The rotor of a 1.2° three-phase stepper motor has eight toothed cores, each 15.5 mm long, on one shaft. Ring magnets make four of them north and four south. This sheet builds the cores.

- Stator: 62 mm bore; air gap 0.15 mm.
- South cores must stand half a tooth pitch away from north cores.
- Shaft: 26 h6 seat with one straight slot for all cores, 5 mm wide, its floor 10.5 mm from the axis. The cores are bonded on.
- Torque: 20 N m over eight cores.
- The sheets of a core must stay together from the press to the shaft.
- 1.2 million sheets a year, so each extra die counts.

Three phases give six steps for each tooth pitch, so 1.2° needs 360 / (6 × 1.2) = 50 teeth. They stand on 61.7 mm, are 1 mm deep and take 0.4 of the pitch.

One die makes both polarities. The teeth are set a quarter pitch, 1.8°, off the tab that enters the shaft's slot. A core that is turned over then stands 3.6° from its neighbour, which is half a pitch.

The tab is 4.9 mm wide and only sets the angle roughly: in the 5 mm slot a core can still turn 0.2° either way, so a fixture lines the teeth up while the adhesive cures. The bond carries the torque: 2.5 N m a core on π × 26 × 15.5 = 1,270 mm² at 13 mm radius is 0.15 N/mm². The bore is 26.04 mm, to leave room for adhesive.

The sheet is 0.5 mm M400-50A, stamped. Four half-sheared dimples at radius 21 mm lock it to the next one in the die. A core is 30 of these sheets and an end sheet on the side of the pegs. There the same die punches 2 mm holes right through in place of the dimples (`end = True` in the model), so that the next core does not lock on and no peg stands 0.3 mm proud under a magnet. The outside is ground once the cores are on the shaft, which makes the small gap possible. The model shows the sheet as ground; the die must stamp it at 61.9 mm, to leave 0.1 mm on the radius for grinding.

The model, in FreeCAD:

```python
"""Rotor lamination."""

import math
import FreeCAD as App
import Part
from FreeCAD import Vector

SHEET = 0.5
STATOR_BORE = 62
ROTOR_TEETH, TOOTH_SHARE, TOOTH_H, TOOTH_R = 50, 0.4, 1, 0.4
TOOTH_PITCH = 360 / ROTOR_TEETH
DIMPLE_D = 2
DIMPLE_H = 0.3
DIMPLE_GRIP = 0.02
ROTOR_DIMPLE_R = 21
CORE_SEAT_D = 26
TAB_SLOT_W, TAB_SLOT_DEPTH, TAB_PLAY, BOND_PLAY = 5, 2.5, 0.1, 0.04
AIR_GAP = 0.15
ROTOR_D = STATOR_BORE - 2 * AIR_GAP


def lean(depth, angle):
    return depth * math.tan(math.radians(angle))


def polar(radius, angle):
    return turned((radius, 0), angle)


def turned(point, angle):
    """A point, with its corner radius if it has one, turned about the axis."""
    c, s = math.cos(math.radians(angle)), math.sin(math.radians(angle))
    return (point[0] * c - point[1] * s, point[0] * s + point[1] * c, *point[2:])


ROTOR_DIMPLES = [polar(ROTOR_DIMPLE_R, 45 + 90 * k) for k in range(4)]


def outline(corners):
    """A sheet through corners (x, y) or (x, y, radius)."""
    points = [Vector(c[0], c[1], 0) for c in corners]
    shape = Part.Face(Part.makePolygon(points + points[:1])).extrude(Vector(0, 0, SHEET))
    for x, y, radius in (c for c in corners if len(c) == 3):
        middle = Vector(x, y, SHEET / 2)
        edge = min(shape.Edges, key=lambda e: e.CenterOfMass.distanceToPoint(middle))
        shape = shape.makeFillet(radius, [edge])
    return shape


def groove_corners(d, way, pitch, angle):
    """The gap between two teeth on a diameter d; way 1 cuts outward (stator), -1 inward (rotor)."""
    half = lean(d / 2, (pitch - TOOTH_SHARE * TOOTH_PITCH) / 2)
    mouth, root = d / 2 - way, d / 2 + way * TOOTH_H
    return [turned(c, angle) for c in [(mouth, -half), (root, -half, TOOTH_R), (root, half, TOOTH_R), (mouth, half)]]


def rotor_grooves():
    """The teeth stand a quarter pitch off the key tab, so a sheet that is turned over is offset by half a pitch."""
    return [groove_corners(ROTOR_D, -1, TOOTH_PITCH, (k + 0.75) * TOOTH_PITCH) for k in range(ROTOR_TEETH)]


def rotor_bore():
    bore = Part.makeCylinder((CORE_SEAT_D + BOND_PLAY) / 2, SHEET)
    middle = CORE_SEAT_D / 2 + TAB_PLAY * 2
    tip, back = middle - TAB_SLOT_DEPTH, middle + TAB_SLOT_DEPTH
    half = (TAB_SLOT_W - TAB_PLAY) / 2
    tab = outline([(tip, -half, TOOTH_R), (back, -half), (back, half), (tip, half, TOOTH_R)])
    return bore.cut(tab)


sheet = Part.makeCylinder(ROTOR_D / 2, SHEET)
sheet = sheet.cut([outline(groove) for groove in rotor_grooves()])
sheet = sheet.cut(rotor_bore())
sheet = sheet.cut([Part.makeCylinder(DIMPLE_D / 2, DIMPLE_H, Vector(x, y, 0)) for x, y in ROTOR_DIMPLES])
sheet = sheet.fuse(
    [Part.makeCylinder((DIMPLE_D + DIMPLE_GRIP) / 2, DIMPLE_H, Vector(x, y, SHEET)) for x, y in ROTOR_DIMPLES]
)

result = sheet.removeSplitter()
Part.show(result)
```
